When the mast reaches the end of its swing, a steel dog in a rubber-like sleeve takes the blow. Design the piece that ties this dog to the mast's flange.

The flange is 225 mm in diameter and 22 mm thick; its underside is the height datum. It can be welded on its rim. M12 nuts sit under it on a 190 mm circle, and the dog stands midway between two of them. The dog is a 25 mm pin, ground to u6, parallel to the slew axis and 147 mm from it. It is pressed in from above down to a 30 mm head, and its length in your piece will be made to suit. The 63 mm sleeve hangs below, with its top face 17 mm under the datum, against your piece. Another flange starts 22 mm above the datum.

Allow for a sideways blow of 25 kN from either side, 22.5 mm below your piece. One per machine, 120 a year.

The bore decides the thickness. A 25 mm dog in 31.75 mm of steel, loaded 22.5 mm below it, presses the bore's edge with 25,000 / (25 × 31.75) × (1 + 6 × 38.4 / 31.75) = 260 MPa. In 25.4 mm plate this would be about 367 MPa, more than S355 stands. So I use 31.75 mm S355 plate, plasma cut.

The outline is 60 mm wide, with a round end about the dog that leaves 17.5 mm of steel beside the bore. The other end is cut to the flange's 225 mm circle and welded all round. Starting 17 mm under the datum, the block overlaps the rim by 14.7 mm and ends below the flange above.

Welding heat would shift the bore, so it is drilled and reamed to H7 afterwards in a jig. Then the dog stands parallel to the axis and its press fit holds.

The model, in build123d:

```python
"""Slew stop block. About its dog, with the flange toward -x; z = 0 is its underside, 17 mm under the datum. It is welded all round to the flange's rim, between two of the mast's nuts."""

from collections import namedtuple
from build123d import *

T32 = 31.75
MAST_FLANGE_D = 225
STOP_D = 25
Stop = namedtuple("Stop", "angle radius buffer lug_angle lug_t")  # only the radius is used here: from the slew axis to the dog's
SLEW_STOP = Stop(225, 147, 63, 30, 12)
SLEW_BLOCK_W = 60

with BuildPart() as block:
    with BuildSketch():
        Circle(SLEW_BLOCK_W / 2)
        Rectangle(SLEW_STOP.radius, SLEW_BLOCK_W, align=(Align.MAX, Align.CENTER))
        with Locations((-SLEW_STOP.radius, 0)):
            Circle(MAST_FLANGE_D / 2, mode=Mode.SUBTRACT)
    extrude(amount=T32)
    Hole(STOP_D / 2)

result = block.part
```
